Light enters a wet blast cabinet through a 380 x 480 mm opening with 20 mm corners in its flat roof, and this part clamps the glass over it so that mist and spray stay inside; 40 a year. Upward from the roof's outer face lie a soft 3 mm gasket, a 6 mm pane of 420 x 520 mm with a filler of the same thickness round it, and a second gasket like the first, each to be squeezed to 2.4 mm. Eight M6 studs stand 22 mm above the roof and pass through gaskets and filler, at ±224 mm across by ±130 mm along and at ±150 mm across by ±274 mm along from the opening's centre, while the lamps' supports leave 510 mm clear across and the lamps hang 31 mm above the roof.

The studs stand outside the glass, so the clamping force has to reach in over its edge. A flat ring does that. It is laser-cut from 304 sheet, which needs no finish in damp air.

The ring's opening repeats the roof's, 380 x 480 mm with 20 mm corners, so it covers the full 20 mm lap of the glass and takes no light. Its outside is 480 x 580 mm: that puts 16 mm of metal beyond the centre of each stud and leaves 15 mm to the lamp supports on either side. The eight holes are 6.6 mm.

The studs limit the thickness. Squeezed, the stack is 2.4 + 6 + 2.4 = 10.8 mm high. With 3 mm of ring and a self-locking nut up to 8 mm high it comes to 21.8 mm at most, inside the 22 mm of stud. A 5 mm ring would bring it to as much as 23.8 mm, and the nut's locking insert would no longer be fully engaged.

The model, in FreeCAD:

```python
"""Lamp frame, about the centre of the roof's opening: x across, y along. z = 0 is its underside, 10.8 mm above the roof's outer face."""

import FreeCAD as App
import Part
from FreeCAD import Vector

M3 = (3, 0.5)
M4 = (4, 0.7)
M5 = (5, 0.8)
M6 = (6, 1)
M8 = (8, 1.25)
M10 = (10, 1.5)
M16_FINE = (16, 1.5)
M20_FINE = (20, 1.5)
BARREL = (22, 1.5)
CLEAR = {M3: 3.4, M4: 4.5, M5: 5.5, M6: 6.6, M8: 9, M10: 11, M16_FINE: 16.2, M20_FINE: 20.2, BARREL: 22.3}  # holes for screws to ISO 273, for glands and for panel devices
SHEET = 3
LIGHT_W = 380
LIGHT_L = 480
LIGHT_R = 20
FRAME_LAP = 50
PANE_STUD_OUT, PANE_STUD_PITCH = 34, (260, 300)  # from the opening; along its sides and its ends

BOTH = (-1, 1)
PANE_STUDS = [
    *((side * (LIGHT_W / 2 + PANE_STUD_OUT), k * PANE_STUD_PITCH[0] / 2) for side in BOTH for k in BOTH),
    *((k * PANE_STUD_PITCH[1] / 2, side * (LIGHT_L / 2 + PANE_STUD_OUT)) for side in BOTH for k in BOTH),
]


def round_bar(d, z0, z1, at):
    """A cylinder from z0 to z1 at each place."""
    return [Part.makeCylinder(d / 2, z1 - z0, Vector(x, y, z0)) for x, y in at]


def pad(w, h, z0, z1, r):
    """A rectangle about the z axis with corners of radius r, extruded from z0 to z1."""
    box = Part.makeBox(w, h, z1 - z0, Vector(-w / 2, -h / 2, z0))
    corners = [e for e in box.Edges if e.BoundBox.ZLength > (z1 - z0) / 2]
    return box.makeFillet(r, corners)


thickness = SHEET
lap = 0
r = LIGHT_R

layer = pad(LIGHT_W + 2 * FRAME_LAP, LIGHT_L + 2 * FRAME_LAP, 0, thickness, 10)
layer = layer.cut(pad(LIGHT_W + 2 * lap, LIGHT_L + 2 * lap, 0, thickness, r))
layer = layer.cut(round_bar(CLEAR[M6], 0, thickness, PANE_STUDS))

result = layer
Part.show(result)
```
